A stepper motor's rotor, its wave generator and its code disc all turn on this piece. Positions run from the mounting face, forward positive. The wave generator has an 8 mm bore, bears on the front bearing's ring at -0.5 mm and is locked at 16.9 mm by two M3 set screws, 90° apart; the tip must stand at 24 mm. Two bearings, 10 mm bore and 8 mm wide, have their rotor-side faces at -8.5 and -44.9 mm. Between them two steel cores, 13 mm bore and 11.5 mm long, are pressed on with a 2.04 mm gap centred at -27.5 mm; each has a key tongue 3 x 1 mm. An axially magnetised ring, 15.2 mm bore, fills that gap and mustn't be squeezed. A disc hub, 5 mm bore, occupies -67.5 to -74 mm, adjustable by 1.5 mm either way, with one M3 set screw at -71.5 mm. Loads are 0.83 N m, 85 N of thrust and 54 N across the tip. 3,000 a year.

Material comes first: a magnetic shaft would carry the ring's flux straight from one core to the other. Stainless 303 is practically non-magnetic and turns well.

The diameters fall from the middle to both ends, so every piece slides on from its own side. A 15 mm collar, 2.04 mm long, stops both cores and takes the press force in place of the magnet. The core seats are 13.04 mm, for a 0.04 mm press. One keyway, 3 mm wide, runs through both, so the cores are clocked from a single cut.

The front journal ends 0.5 mm inside its bearing ring, which lets the wave generator bear on the ring alone. Sunk flats, 0.5 mm deep, take the set screws and keep their burrs below the fit. The hub's flat is 6.5 mm long to suit its adjustment: the 3 mm screw and 1.5 mm either way take 6 mm, which leaves 0.25 mm at each end. A 5 mm flat would let the screw move only 1 mm either way, 0.5 mm less than the hub needs.

All six seats are ground between centres in one holding, with relief grooves for the wheel. The groove behind the tip seat is 7.6 mm across: 54 N at 25 mm gives 31 MPa.

The model, in FreeCAD:

```python
"""Shaft."""

import math
import FreeCAD as App
import Part
from FreeCAD import Vector

EDGE = 0.3  # edge break
LEAD_IN = 0.5  # chamfer at fits
PLAY = 0.02  # a slip fit's clearance, off the shaft
SNUG = 0.008  # the same at a hub that must run true: the middle of g5
POINT = 140  # angle of a drill's point
FRONT_L = 12.5
REAR_L = 15
FRONT_SEAT = 0.5  # face to bearing
SHEET = 0.5
STATOR_SHEETS = 60
STACK_L = STATOR_SHEETS * SHEET
CORE_BORE = 13
CORE_TIGHT = 0.04
KEY_W = 3  # a tongue in each sheet, tight in the shaft's keyway
KEYWAY_H = 1.2
MAGNET_T = 2
BEARING_BORE = 10
JOURNAL_D = BEARING_BORE + 0.004  # the middle of k5
BEARING_W = 8
WAVE_HIGH = 2  # as fitted, 26 N; it takes up 0.6 either way within its rated 40 N, and is no stop
SHIM_T = 0.3  # keeps the washer's crests off the aluminium
REAR_SEAT = 2.3  # outer face to the pocket's floor
CUP_L = 13
FLEX_W = 7.2
CAM_FLANGE_T = 0.8
HUB_L = 6.2
SHAFT_D = 8
SHAFT_OUT = 24
TIP_CENTRE = (1.6, 3.35, 3.4)  # DIN 332-A: pilot, mouth, depth
TAIL_CENTRE = (1, 2.12, 2.4)
JOURNAL_SHORT = 0.5  # the front journal ends inside its ring
SEAT_D = CORE_BORE + CORE_TIGHT
COLLAR_D = 15  # the stop of both cores, inside the magnet
COLLAR_L = MAGNET_T + 2 * PLAY  # the magnet lies between two bond lines, and takes none of the press's force
NECK_D = 8
TAIL_D = 5
FLAT = 0.5
FLAT_L = 4
DISC_FLAT_L = 6.5  # the 3 mm screw, the hub's travel either way, and 0.25 to spare at each end
GROOVE_W = 1  # wheel reliefs
GROOVE_H = 0.2
DISC_Z = 11
DISC_HUB_L = 6.5
DISC_FLANGE_T = 1
DISC_SET_Z = 4
DISC_TRAVEL = 1.5  # the hub slides so far either way, and is locked where a gauge holds the disc in the middle of the fork
STACK_FRONT = -FRONT_L
STACK_REAR = STACK_FRONT - STACK_L
REAR_FACE = STACK_REAR - REAR_L
STACK_MIDDLE = STACK_FRONT - STACK_L / 2
COLLAR_FRONT = STACK_MIDDLE + COLLAR_L / 2
COLLAR_REAR = STACK_MIDDLE - COLLAR_L / 2
FRONT_SHOULDER = -FRONT_SEAT - BEARING_W
JOURNAL_START = -FRONT_SEAT - JOURNAL_SHORT
REAR_SHOULDER = REAR_FACE + REAR_SEAT + SHIM_T + WAVE_HIGH + BEARING_W
JOURNAL_END = REAR_SHOULDER - BEARING_W - LEAD_IN
CAM_Z = CUP_L - FLEX_W
SET_Z = FLEX_W + CAM_FLANGE_T + HUB_L / 2  # from the cam's back
DISC_HUB_Z = REAR_FACE - DISC_Z + DISC_FLANGE_T
NECK_END = DISC_HUB_Z + DISC_TRAVEL
SHAFT_END = DISC_HUB_Z - DISC_HUB_L - DISC_TRAVEL


def tan(degrees):
    return math.tan(math.radians(degrees))


def half_section(points):
    """A closed outline of (radius, z), to be revolved about z."""
    corners = [Vector(r, 0, z) for r, z in points]
    return Part.Face(Part.makePolygon(corners + corners[:1]))


def centre_hole(pilot, mouth, depth):
    """A 60 degree centre with its pilot hole, from z = 0 down."""
    r = pilot / 2
    section = half_section([(0, 0), (mouth / 2, 0), (r, (r - mouth / 2) / tan(30)), (r, r / tan(POINT / 2) - depth), (0, -depth)])
    return section.revolve(Vector(0, 0, 0), Vector(0, 0, 1), 360)


def bore_section(outline):
    """What lies between the axis and an outline of (radius, z)."""
    return half_section([(0, outline[0][1]), *outline, (0, outline[-1][1])])


def shaft_outline(grind=0.0):
    """(radius, z) from the tip to the tail, without the wheel reliefs; grind is the stock on the ground seats."""
    tip, journal, seat, tail = (d / 2 + grind for d in (SHAFT_D - SNUG, JOURNAL_D, SEAT_D, TAIL_D - SNUG))
    collar, neck = COLLAR_D / 2, NECK_D / 2
    return [(tip - LEAD_IN, SHAFT_OUT), (tip, SHAFT_OUT - LEAD_IN), (tip, JOURNAL_START), (journal - EDGE, JOURNAL_START), (journal, JOURNAL_START - EDGE),
            (journal, FRONT_SHOULDER), (seat - EDGE, FRONT_SHOULDER), (seat, FRONT_SHOULDER - 2 * EDGE), (seat, COLLAR_FRONT), (collar, COLLAR_FRONT),
            (collar, COLLAR_REAR), (seat, COLLAR_REAR), (seat, REAR_SHOULDER + 2 * EDGE), (seat - EDGE, REAR_SHOULDER), (journal, REAR_SHOULDER),
            (journal, JOURNAL_END + LEAD_IN), (journal - LEAD_IN, JOURNAL_END), (neck, JOURNAL_END),
            (neck, NECK_END + EDGE), (neck - EDGE, NECK_END), (tail, NECK_END), (tail, SHAFT_END + EDGE), (tail - EDGE, SHAFT_END)]


SHAFT_GROOVES = [(SHAFT_D, JOURNAL_START), (BEARING_BORE, FRONT_SHOULDER), (CORE_BORE, COLLAR_FRONT),
                 (CORE_BORE, COLLAR_REAR - GROOVE_W), (BEARING_BORE, REAR_SHOULDER - GROOVE_W), (TAIL_D, NECK_END - GROOVE_W)]

shaft = bore_section(shaft_outline()).revolve(Vector(0, 0, 0), Vector(0, 0, 1), 360)
for d, z in SHAFT_GROOVES:
    ring = Part.makeCylinder(d / 2 + GROOVE_H, GROOVE_W, Vector(0, 0, z))
    ring = ring.cut(Part.makeCylinder(d / 2 - GROOVE_H, GROOVE_W, Vector(0, 0, z)))
    shaft = shaft.cut(ring)

shaft = shaft.cut(centre_hole(*TIP_CENTRE).translated(Vector(0, 0, SHAFT_OUT)))
tail_hole = centre_hole(*TAIL_CENTRE).rotated(Vector(0, 0, 0), Vector(1, 0, 0), 180)
shaft = shaft.cut(tail_hole.translated(Vector(0, 0, SHAFT_END)))

# one keyway clocks both cores
shaft = shaft.cut(Part.makeBox(COLLAR_D, KEY_W, FRONT_SHOULDER - REAR_SHOULDER,
                               Vector(CORE_BORE / 2 - KEYWAY_H, -KEY_W / 2, REAR_SHOULDER)))

# sunk flats for the cam's set screws
flat_z = CAM_Z + SET_Z - FLAT_L / 2
shaft = shaft.cut(Part.makeBox(2 * FLAT, SHAFT_D, FLAT_L, Vector(SHAFT_D / 2 - FLAT, -SHAFT_D / 2, flat_z)))
shaft = shaft.cut(Part.makeBox(SHAFT_D, 2 * FLAT, FLAT_L, Vector(-SHAFT_D / 2, SHAFT_D / 2 - FLAT, flat_z)))

shaft = shaft.cut(Part.makeBox(2 * FLAT, TAIL_D, DISC_FLAT_L,
                               Vector(TAIL_D / 2 - FLAT, -TAIL_D / 2, DISC_HUB_Z - DISC_SET_Z - DISC_FLAT_L / 2)))

result = shaft.removeSplitter()
Part.show(result)
```
